- Bridges the rear deck of a dredging robot, shields the valves and carries a lamp mast and the discharge pipe's stand. One per robot, 30 a year.
- Datum: middle plane, and the front pair of foot screws.
- Chassis sides: outer faces 360 mm apart, 6 mm thick, M6 threads at 0 and 52 mm back.
- Stand: on a level roof 255 mm up; two M6 screws at ±30, 58 mm back. It passes on 500 N sideways, 85 mm above the roof.
- Mast: its feet lie on slopes that fall at 62.5° from roof edges 135 mm out; M6 screws 32 mm down the slope, 14 and 40 mm back.
- Two leads with 16 mm plugs pass the roof at ±44, 4 mm back.
- A 5 mm arch plate, 69 to 74 mm back, is welded inside against racking.
- A pipe below reaches 243 mm up. The front cover ends 24 mm ahead.
- Works under water, in silt.

The neighbours ask for two upright legs, two slopes and a roof. One strip of 304, laser-cut flat and bent four times, gives all of it with every hole already in place.

I make it 4 mm thick. An M6 × 10 foot screw then has 6 mm left, just the thickness of the chassis side. The roof's underside lies at 251 mm, 8 mm above the pipe.

The strip is 93 mm wide. It starts 19 mm ahead of the first screws, 5 mm behind the front cover, and ends flush with the arch plate. That plate takes the sideways racking. The stand's load still tips the roof: 500 × 85 / 60 = 710 N up at one screw and down at the other. Those screws sit only 11 mm in front of the arch, so the roof has little length to bend.

Holes for stand and mast are 7 mm, for M6 screws into nuts welded inside. The cable holes are 18 mm, so a plug goes through before its grommet is fitted.

CAD program (CadQuery, mm):

```python
"""Hoop. x is 0 on the middle plane, y runs back and z up; the front pair of foot screws lies at y = 548, z = 262."""

from math import atan2, cos, degrees, radians, sin, tan
import cadquery as cq

SIDES = (1, -1)
CLEAR = {3: 3.4, 4: 4.5, 5: 5.5, 6: 6.6, 8: 9, 10: 11, 12: 13.5}
HOOP_A, HOOP_T, HOOP_LOW, HOOP_SHOULDER, HOOP_ROOF_A, HOOP_TOP, HOOP_YS = 184, 4, 246, 423, 135, 517, (529, 622)
HOOP_BEND = 5  # inside radius
HOOP_SCREWS = [(548, 262), (600, 262)]
HOOP_SLOPE = degrees(atan2(HOOP_TOP - HOOP_SHOULDER, HOOP_A - HOOP_ROOF_A))
GANTRY_Y = 575
GANTRY_SCREW = (13, 32)
STAND_Y = 606
STAND_SCREWS = (-30, 30)


def polar(r, angle, centre=(0, 0)):
    return centre[0] + r * cos(radians(angle)), centre[1] + r * sin(radians(angle))


def both(half):
    """A line on the +x side, followed by its mirror image."""
    return half + [(-x, z) for x, z in half[::-1]]


def arch(half, r):
    """A solid block under the hoop's line, with its upper corners rounded."""
    return (
        cq.Workplane("XZ", origin=(0, HOOP_YS[1], 0))
        .polyline(both(half))
        .close()
        .extrude(HOOP_YS[1] - HOOP_YS[0])
        .edges("|Y and (not <Z)")
        .fillet(r)
    )


HOOP_CABLES, GROMMET_D = [(s * 44, 552) for s in SIDES], 18  # a lead's plug passes the hole

# The bent sheet
inner_a = HOOP_A - HOOP_T
inner_shoulder = HOOP_SHOULDER - HOOP_T * tan(radians(90 - HOOP_SLOPE) / 2)
inner_roof_a = HOOP_ROOF_A - HOOP_T * tan(radians(HOOP_SLOPE) / 2)
outside = arch([(HOOP_A, HOOP_LOW), (HOOP_A, HOOP_SHOULDER), (HOOP_ROOF_A, HOOP_TOP)], HOOP_BEND + HOOP_T)
inside = arch([(inner_a, HOOP_LOW), (inner_a, inner_shoulder), (inner_roof_a, HOOP_TOP - HOOP_T)], HOOP_BEND)
hoop = outside.cut(inside)

# Foot screws, through both legs
hoop = hoop.cut(
    cq.Workplane("YZ").pushPoints(HOOP_SCREWS).circle(CLEAR[6] / 2).extrude(1.5 * HOOP_A, both=True)
)

# Cable and stand holes in the roof
roof = cq.Workplane("XY", origin=(0, 0, HOOP_TOP))
hoop = hoop.cut(roof.pushPoints(HOOP_CABLES).circle(GROMMET_D / 2).extrude(2 * HOOP_T, both=True))
hoop = hoop.cut(
    roof.pushPoints([(x, STAND_Y) for x in STAND_SCREWS]).circle(3.5).extrude(2 * HOOP_T, both=True)
)

# Gantry screws, square to the hoop's sloping shoulders
a, z = polar(GANTRY_SCREW[1], -HOOP_SLOPE, (HOOP_ROOF_A, HOOP_TOP))
for s in SIDES:
    shoulder = cq.Plane(
        origin=(s * a, GANTRY_Y, z),
        xDir=(0, 1, 0),
        normal=(s * sin(radians(HOOP_SLOPE)), 0, cos(radians(HOOP_SLOPE))),
    )
    hoop = hoop.cut(
        cq.Workplane(shoulder)
        .pushPoints([(way * GANTRY_SCREW[0], 0) for way in SIDES])
        .circle(3.5)
        .extrude(2 * HOOP_T, both=True)
    )

result = hoop
```
